- Provides the nine keys of a toy's remote, and the spring under each.
- Datum: middle of the circuit board's top face, x along the remote.
- Contacts on the board: one at (0, -10.3). Two paw groups centred at x = -19.3 and 19.3 each have a pad at y = -5.5 and toes at (-8.7, 2.8), (0, 6.3) and (8.7, 2.8) from the group's centre.
- Carbon pills, 3.5 mm across and 0.4 thick, close the contacts.
- Panel above: from z = 2.4 to 3.8. Openings: toes 6.4 x 8.6 mm, the outer ones leaning outward 42°; pads about 15.2 x 9.9; single key 11.2 x 9.
- The panel's rim comes down to z = 1.2 on an oval, 76.8 x 33.2 mm outside and 74.4 x 30.8 inside.
- Two round heads, 2.55 mm across, stand on the board at x = -35.5 and 35.5.
- Sticky fingers; 100,000 a year.

Nine separate buttons with springs would be slow to fit by hand. One silicone sheet makes keys, springs and a cover over the board.

The sheet is a 76.8 x 33.2 mm oval, 1.2 mm thick, so the panel's rim just touches its edge and keeps it down, without squeezing it. Each key rises to 5.2 mm, which is 1.4 mm above the panel, and has 0.3 mm of gap round it. The top edges are rounded by 0.6 mm.

Under every key the sheet is hollowed by 0.85 mm, to 1 mm outside the key. What remains is a skin 0.35 mm thick that bends and returns the key. The 0.4 mm pill hangs in this hollow, 0.45 mm above its contact.

The hollows need a way out for their air. The board shuts them from below, and a toe's stroke of 0.45 mm takes up nearly half of the room under it, so trapped air would stiffen the key or lift the sheet, and could then hold the key down. Two straight grooves in the sheet's underside, 2 mm wide and 0.3 mm deep, join the hollows and run out at the sheet's edge, left and right. One passes through the six toes, the other through both pads and the single key.

Two 2.25 mm holes stretch over the heads on the board and hold the mat in place during assembly. Compression moulding suits a flat rubber piece like this, and the pills are bonded on in the same mould.

The model, in FreeCAD:

```python
"""Key mat. Here z = 0 lies 4.2 mm under the circuit board's top face, on which the mat rests."""

import FreeCAD as App
import Part
from FreeCAD import Vector

BOARD = 1.2
KEY_PAW, KEY_PAD, KEY_DANCE, KEY_TOES = 19.3, -5.5, (0, -10.3), ((-8.7, 2.8, 42), (0, 6.3, 0), (8.7, 2.8, -42))
TOE, DANCE, PAD = (2.9, 4), (5.3, 4.2), ((0, 5.6), (-3.4, 3.6), (-8.4, -1), (-6, -5), (0, -3.6), (6, -5), (8.4, -1), (3.4, 3.6))
REMOTE_BOARD_Z = 3
MAT = (38.4, 16.6)
MAT_T = 1.2
KEY_TOP = 9.4
MAT_WEB = (1, 0.35)
VENT, VENT_ROWS = (2, 0.3), (4, -8)  # width and depth of the air grooves, and where they cross the keys
BOARD_POSTS = ((12, 10.6), (-12, 10.6), (12, -10.6), (-12, -10.6), (35.5, 0), (-35.5, 0))
POST_HOLE = 1.8


def looped(values, count):
    """Values at even steps round a smooth closed curve, drawn toward the given ones (a cubic B-spline)."""
    out = []
    for i in range(count):
        k, t = divmod(i * len(values) / count, 1)
        weights = (1 - t) ** 3, 3 * t**3 - 6 * t * t + 4, -3 * t**3 + 3 * t * t + 3 * t + 1, t**3
        out.append(sum(w * values[(int(k) + j - 1) % len(values)] for j, w in enumerate(weights)) / 6)
    return out


def rounded_off(corners, count=56):
    """Points of the smooth outline inside these corners, clockwise."""
    return list(zip(*(looped(values, count) for values in zip(*corners[::-1]))))


def pin(at, start, end, d):
    """A short peg, seat or pin hole, without draft."""
    return Part.makeCylinder(d / 2, abs(end - start), Vector(*at, min(start, end)))


def smooth_face(points, z):
    """The face inside a closed spline through clockwise points."""
    curve = Part.BSplineCurve()
    curve.interpolate(
        Points=[Vector(x, y, z) for x, y in points[::-1]],
        PeriodicFlag=True,
        Parameters=[float(i) for i in range(len(points) + 1)],
    )
    return Part.Face(Part.Wire(curve.toShape()))


def oval_prism(size, foot, tip, at=(0, 0), turn=0):
    if size[1] > size[0]:  # Part.Ellipse has its long axis along x
        turn += 90
    section = Part.Face(Part.Wire(Part.Ellipse(Vector(0, 0, 0), max(size), min(size)).toShape()))
    section.Placement = App.Placement(Vector(*at, foot), App.Rotation(Vector(0, 0, 1), turn))
    return section.extrude(Vector(0, 0, tip - foot))


def keys(more, foot, tip):
    """Two paw prints and the dance key."""
    prisms = []
    for paw in (-KEY_PAW, KEY_PAW):
        pad = smooth_face([(paw + x * (1 + more / 7), KEY_PAD + y * (1 + more / 4.2)) for x, y in rounded_off(PAD, 24)], foot)
        prisms.append(pad.extrude(Vector(0, 0, tip - foot)))
        for x, y, turn in KEY_TOES:
            prisms.append(oval_prism((TOE[0] + more, TOE[1] + more), foot, tip, (paw + x, y), turn))
    prisms.append(oval_prism((DANCE[0] + more, DANCE[1] + more), foot, tip, KEY_DANCE))
    return prisms


foot = REMOTE_BOARD_Z + BOARD
mat = oval_prism(MAT, foot, foot + MAT_T)
mat = mat.fuse(keys(0, foot + MAT_T, KEY_TOP)).removeSplitter()
mat = mat.makeFillet(0.6, [e for e in mat.Edges if e.CenterOfMass.z > KEY_TOP - 0.01])
mat = mat.cut(keys(MAT_WEB[0], foot, foot + MAT_T - MAT_WEB[1]))
for y in VENT_ROWS:  # they let the hollows' air out at the sheet's edge
    mat = mat.cut(Part.makeBox(2 * MAT[0], *VENT, Vector(-MAT[0], y - VENT[0] / 2, foot)))
for at in BOARD_POSTS[4:]:  # stretched over the heads that hold the board
    mat = mat.cut(pin(at, foot, foot + MAT_T, 1.5 * (POST_HOLE - 0.1) - 0.3))

result = mat
Part.show(result)
```
